This is the lower jaw of a talking robot head, under a soft silicone face. Everything is measured from its hinge axis: x to the robot's left, y back, z up.

On the right a servo horn has its face at x = -33, with four M2 threads on a 13 circle; it can stall at 1.2 N m. On the left is a small bearing of 3 bore. Its inner ring, 5.2 across, ends at x = 31.3 and stands 0.3 proud of the outer ring.

The jaw opens by 15°. The skin's inside comes as a surface file; at the chin it lies about 77 forward. Two studs, 5 across, are moulded behind the lower lip at x = ±11, z = -43, pointing back. The jaw must draw the lip down by them, and the skin springs back by itself, which takes about 0.3 N m at full gape.

The lips part at z = -32.5, and visitors see lower teeth there. 30 a year.

One piece has to be hinge, chin and teeth, and it follows a sculpted face; at 30 a year I print it in resin.

Two flat branches, 4 thick, run from 20 mm hubs at x = ±33 to the chin. The right hub has four 2.4 holes for the horn. The left one has a 3.2 hole and a 6 mm boss, 1.7 long, that bears on the bearing's inner ring alone. At its narrowest a branch is about 11 deep. If one branch took the whole stall torque, that would be 1,200 / (4 x 11² / 6) = 15 MPa.

The chin is a 3 mm wall that follows the skin's inside with 0.6 of play, so the skin slides over it. The lip studs sit in slots 6.2 wide and 3 longer than that. As the jaw drops, the slots' upper ends push the studs down.

Eight teeth, parted by 0.5 grooves, stand on the chin and end at z = -33, just below the parting.

CAD program (build123d, mm):

```python
"""Jaw. The hinge axis lies at y = -37, z = 24 here (JAW_AT), and the face looks toward -y."""

import math
from bisect import bisect
from collections import namedtuple
from functools import cache
from itertools import accumulate
from build123d import *

CLEAR = {2: 2.4, 2.5: 2.9, 3: 3.4, 4: 4.5, 5: 5.5, 6: 6.6, 8: 9, 10: 11}  # ISO 273, medium
X = Vector(1, 0, 0)
FRONT = (180, 360)
SHELL = 2
EAR_Y = -27
HEAD = [(-42, 13, 72, 4, 2), (-37, 26, 83, 12, 2.1), (-27, 40, 90, 26, 2.2), (-8, 53, 93, 46, 2.25), (15, 65, 92, 64, 2.55), (40, 70, 89, 77, 2.9),
        (60, 70, 88, 85, 2.9), (85, 70, 91, 90, 2.6), (112, 66, 86, 87, 2.4), (138, 55, 71, 75, 2.2), (156, 41, 52, 57, 2.1), (168, 24, 30, 34, 2)]
Servo = namedtuple("Servo", "nose tail width depth horn pcd screw holes bolt dowel")
SMALL = Servo(10, 25, 20, 26, 17.5, 13, 2, [(-21, 6.5), (-21, -6.5)], 2, None)
HORN_Z = 5
IDLER_W = 4
IDLER_FLANGE = 1
IDLER_PROUD = 0.3
FRAME_X = 28
JAW_AT = (-37, 24)
JAW_PLAY = 0.6
MOUTH_Z = -8.5
SKIN = 3
CHIN_Z = -35
LIP_STUD, LIP_STUD_D = (11, -19), 5  # moulded behind the lower lip; they stand in slots of the jaw, which draws the lip down by them
TEETH, TEETH_ZS, TOOTH_GAP = (4.2, 11, 16.5, 21), (-7.5, -9), 0.5  # where each tooth ends, from the middle; the heights at which the skull's upper teeth and the jaw's own end


def sizes_at(rows, z):
    """Left edge, right edge, front, back and fullness at z, on curves that pass through the rows and never overshoot them."""
    table = [(r[0], sum(r[5:]) - r[1], sum(r[5:]) + r[1], *r[2:5]) for r in rows]

    def rates(k):
        a, b = table[min(max(k, 0), len(table) - 2):][:2]
        return [(v - u) / (b[0] - a[0]) for u, v in zip(a[1:], b[1:])]

    def slopes(k):
        return [2 * p * q / (p + q) if p * q > 0 else 0 for p, q in zip(rates(k - 1), rates(k))]

    k = min(max(bisect([r[0] for r in table], z) - 1, 0), len(table) - 2)
    h = table[k + 1][0] - table[k][0]
    t = min(max((z - table[k][0]) / h, 0), 1)
    beyond = z - table[k][0] - t * h
    return [(1 + 2 * t) * (1 - t) ** 2 * a + t * (1 - t) ** 2 * h * p + t * t * (3 - 2 * t) * b + t * t * (t - 1) * h * q + beyond * rate
            for a, b, p, q, rate in zip(table[k][1:], table[k + 1][1:], slopes(k), slopes(k + 1), rates(k))]


def lifted(rows, z, lift):
    """The same sizes for a surface that stands off the skin by lift."""
    *sizes, n = sizes_at(rows, z)
    steep = [min(math.hypot(1, (b - a) / 10), 3) for a, b in zip(sizes_at(rows, z - 5), sizes_at(rows, z + 5))]
    return [size + way * lift * s for size, way, s in zip(sizes, (-1, 1, 1, 1), steep)] + [n]


def rim_point(sizes, z, angle):
    left, right, front, back, n = sizes
    c, s = math.cos(math.radians(angle)), math.sin(math.radians(angle))
    r = (abs(c) ** n + abs(s) ** n) ** (-1 / n)
    return Vector((left + right) / 2 + (right - left) / 2 * r * c, (back if s > 0 else front) * r * s, z)


def surface(grid, exact=False):
    """A smooth face through level rows of points, and its edges: the lowest, the two sides and the highest."""
    face = Shell.make_loft([Wire([curve(row)]) for row in grid]).face() if exact else Face.make_surface_from_array_of_points(grid, tol=0.025, min_deg=3)
    middles = [grid[0][len(grid[0]) // 2], grid[len(grid) // 2][0], grid[len(grid) // 2][-1], grid[-1][len(grid[0]) // 2]]
    return face, [min(face.edges(), key=lambda edge: edge.distance_to(point)) for point in middles]


def sculpted(grid, inner_grid=None, ruled=False, exact=False):
    """The solid behind a surface, or between two; ruled, if its ends are not flat; exact, if it has fine features."""
    def chord(a, b):
        return Edge.make_line(a, b)

    def upward(edge):
        return edge if (edge @ 0).Z < (edge @ 1).Z else edge.reversed()

    def strip(a, b):
        a, b = upward(a), upward(b)
        flat = all(abs((edge @ 0.5).Y - (a @ 0).Y) < 1e-6 for edge in (a, b))
        return Face(Wire([a, chord(a @ 1, b @ 1), b, chord(b @ 0, a @ 0)])) if flat else Face.make_surface_from_curves(a, b)

    face, (low, left, right, high) = surface(grid, exact)
    left, right = upward(left), upward(right)
    if inner_grid:
        inner, (inner_low, inner_left, inner_right, inner_high) = surface(inner_grid, exact)
        ends = [Face.make_surface_from_curves(a, b) if ruled else Face(Wire([a, b, chord(left @ t, upward(inner_left) @ t), chord(right @ t, upward(inner_right) @ t)]))
                for a, b, t in ((low, inner_low, 0), (high, inner_high, 1))]
        faces = [face, inner, strip(left, inner_left), strip(right, inner_right), *ends]
    elif (left @ 0 - right @ 0).length < 1e-6:
        faces = [face, Face(Wire([low])), Face(Wire([high]))]
    else:
        faces = [face, strip(left, right), *(Face(Wire([edge, chord(left @ t, right @ t)])) for edge, t in ((low, 0), (high, 1)))]
    return Solid(Shell(faces)).fix()


def curve(points, closed=False):
    return Edge.make_spline(points, periodic=closed, parameters=list(range(len(points) + closed)))


def levels(rows, low, high, step):
    """Heights at even steps along the outline."""
    fine = [low + (high - low) * k / 300 for k in range(301)]
    marks = [(z, *sizes_at(rows, z)[:4]) for z in fine]
    run = [0, *accumulate(math.dist(a, b) for a, b in zip(marks, marks[1:]))]
    count = max(round(run[-1] / step), 8)
    spots = [(bisect(run, s := run[-1] * k / count) - 1, s) for k in range(1, count)]
    return [low, *(fine[i] + (fine[i + 1] - fine[i]) * (s - run[i]) / (run[i + 1] - run[i]) for i, s in spots), high]


@cache
def rows_skin(rows, low, high, lift, span, wall, step):
    start, end = span or (90, 450)
    count = max(round((end - start) / (10 if span else 5)), 12)

    def grid(height):
        sections = [(z, lifted(rows, z, height)) for z in levels(rows, low, high, step)]
        return [[rim_point(sizes, z, start + (end - start) * k / count) for k in range(count + 1)] for z, sizes in sections]

    return sculpted(grid(lift), wall and grid(lift - wall))


def skin(rows, low, high, lift=0.0, span=None, wall=None, step=6):
    """A solid that flows through the rows. span: only between those angles; wall: only a layer of that thickness under the surface."""
    if wall and not span:
        return skin(rows, low, high, lift, step=step).cut(skin(rows, low - 1, high + 1, lift - wall, step=step))
    return rows_skin(tuple(rows), low, high, lift, span, wall, step)


def both(points):
    """Points with their mirror images across x = 0."""
    return [*points, *((-p[0], *p[1:]) for p in reversed(points) if p[0])]


def polar(radius, angles):
    return [(radius * math.cos(math.radians(a)), radius * math.sin(math.radians(a))) for a in angles]


def bolt_circle(pcd):
    return polar(pcd / 2, (45, 135, 225, 315))


def outline(points, radius=0.0):
    """A face through corners (x, y) or (x, y, corner radius), looking up."""
    twice_area = sum(a[0] * b[1] - b[0] * a[1] for a, b in zip(points, points[1:] + points[:1]))
    points = points if twice_area > 0 else points[::-1]
    face = Face(Wire.make_polygon([p[:2] for p in points]))
    for x, y, *own in points:
        if r := (own[0] if own else radius):
            face = face.fillet_2d(r, [face.vertices().sort_by_distance((x, y, 0))[0]])
    return face


def slot(a, b, width):
    """A round-ended face between two centres."""
    with BuildSketch() as sketch:
        with Locations(((a[0] + b[0]) / 2, (a[1] + b[1]) / 2)):
            SlotCenterToCenter(math.dist(a, b), width, rotation=math.degrees(math.atan2(b[1] - a[1], b[0] - a[0])))
    return sketch.face()


def seen_from_front(face, start=-300, end=300):
    """An outline in x and z, drawn out along y."""
    return Solid.extrude(Plane.XZ.offset(-start) * face, (0, end - start, 0))


def seen_from_side(face, start, end):
    """An outline in y and z, drawn out along x."""
    return Solid.extrude(Plane.YZ.offset(start) * face, (end - start, 0, 0))


def block(x0, x1, y0, y1, z0, z1):
    return Solid.make_box(abs(x1 - x0), abs(y1 - y0), abs(z1 - z0), Plane((min(x0, x1), min(y0, y1), min(z0, z1))))


def peg(start, way, d, length):
    return Solid.make_cylinder(d / 2, length, Plane(start, z_dir=way))


EAR = Pos(0, EAR_Y, 0)
JAW_X = FRAME_X + HORN_Z  # inner faces of the branches


def teeth(low, high, lift):
    """An arch of that height and depth under the skin, with grooves between the teeth."""
    gaps = [block(x - TOOTH_GAP / 2, x + TOOTH_GAP / 2, -150, 0, low - 1, high + 1) for x, in both([(0,), *zip(TEETH[:-1])])]
    arch = skin(HEAD, low, high, lift, (230, 310), SHELL + 1, step=3).intersect(block(-TEETH[-1], TEETH[-1], -150, 0, low - 1, high + 1))[0]
    behind = skin(HEAD, low - 2, high + 2, lift - TOOTH_GAP, FRONT, step=3)
    return EAR * arch.cut(*(gap.cut(behind).solids().sort_by(Axis.Y)[0] for gap in gaps))


@cache
def make_jaw():
    y, z = JAW_AT
    branch = outline([(y + 6, z - 7), (y - 7, z + 6), (-70, -2), (-120, -12), (-120, -26), (-66, -13)])
    with BuildPart() as jaw:
        add(EAR * skin(HEAD, -31, MOUTH_Z - 2.5, -SKIN - JAW_PLAY, (218, 322), 3, step=3))
        add(teeth(MOUTH_Z - 5, TEETH_ZS[1], -SKIN - JAW_PLAY - 1.5))
        for side in (-1, 1):
            add(seen_from_side(branch, side * JAW_X, side * (JAW_X + 4)).intersect(EAR * skin(HEAD, CHIN_Z, 40, -SKIN - 2 * JAW_PLAY, FRONT)))
            add(peg((side * JAW_X, y, z), X * side, 20, 4))
        add(peg((JAW_X, y, z), -X, 6, JAW_X - FRAME_X - IDLER_W + IDLER_FLANGE - IDLER_PROUD))  # bears on the idler's inner ring
        add(peg((JAW_X + 5, y, z), -X, CLEAR[3] - 0.2, 10), mode=Mode.SUBTRACT)
        add([seen_from_front(slot((u, v), (u, v - 3), LIP_STUD_D + 2 * JAW_PLAY), -130, -90) for u, v in both([LIP_STUD])], mode=Mode.SUBTRACT)
        add([peg((-JAW_X + 1, y + dy, z + dz), -X, CLEAR[SMALL.screw], 8) for dy, dz in bolt_circle(SMALL.pcd)], mode=Mode.SUBTRACT)
    return jaw.part


result = make_jaw()
```
